- Cushions the battery, up to 45 g, against the underside of a small quadcopter, and stops it sliding.
- One lies ahead of the battery strap and one behind; the same piece must do for both.
- Datum: aircraft centre, x forward. The strap is 11.5 mm wide, centred on x = 0.
- It sits on a flat plate whose corners reach (15.4, ±15.4). Between them the plate's edge hollows in to x 13.7, and a window, 21 mm along x and 14 mm across, is cut through the plate's middle.
- Two M2 screw heads stand out of that plate at (12, ±12), 3.5 mm across and 1.1 mm high. They must not touch the battery, and a key must reach them with the pad in place.
- 600 a year.

The battery's soft wrapping must never meet a screw head, so the pad is 3 mm foam. That stands 1.9 mm above the heads and leaves room to compress.

It is a plain 9 × 31 mm rectangle with 3.4 mm corners, cut flat from sheet, which needs no tooling. It begins at x 6.5, so the strap has 0.75 mm to spare beside it.

Two 3.8 mm holes go round the heads and let the key through, with 1.6 mm of foam left outside them. The shape is symmetrical about x, so turning it by 180 degrees gives the rear pad. Adhesive holds it where the plate backs it: its inner 4 mm spans the window, and its outer edge overhangs the hollow by up to 1.8 mm.

CAD program (OpenSCAD, mm):

```openscad
// Battery pad.

$fn = 96;

eps = 0.01;

// two battery pads, each holed round two screw heads
PAD_X = 11;
PAD_L = 9;
PAD_W = 31;
PAD_T = 3;
PAD_HOLE = 3.8;
BOLT = 12;  // the arm screws stand at (+-12, +-12)
BOLT_LOBE = 3.4;

module rounded_rectangle(size, r) {
    offset(r = r)
        square([size[0] - 2 * r, size[1] - 2 * r], center = true);
}

difference() {
    linear_extrude(height = PAD_T)
        translate([PAD_X, 0])
            rounded_rectangle([PAD_L, PAD_W], BOLT_LOBE);

    for (j = [1, -1])
        translate([BOLT, j * BOLT, -eps])
            cylinder(h = PAD_T + 2 * eps, d = PAD_HOLE);
}
```
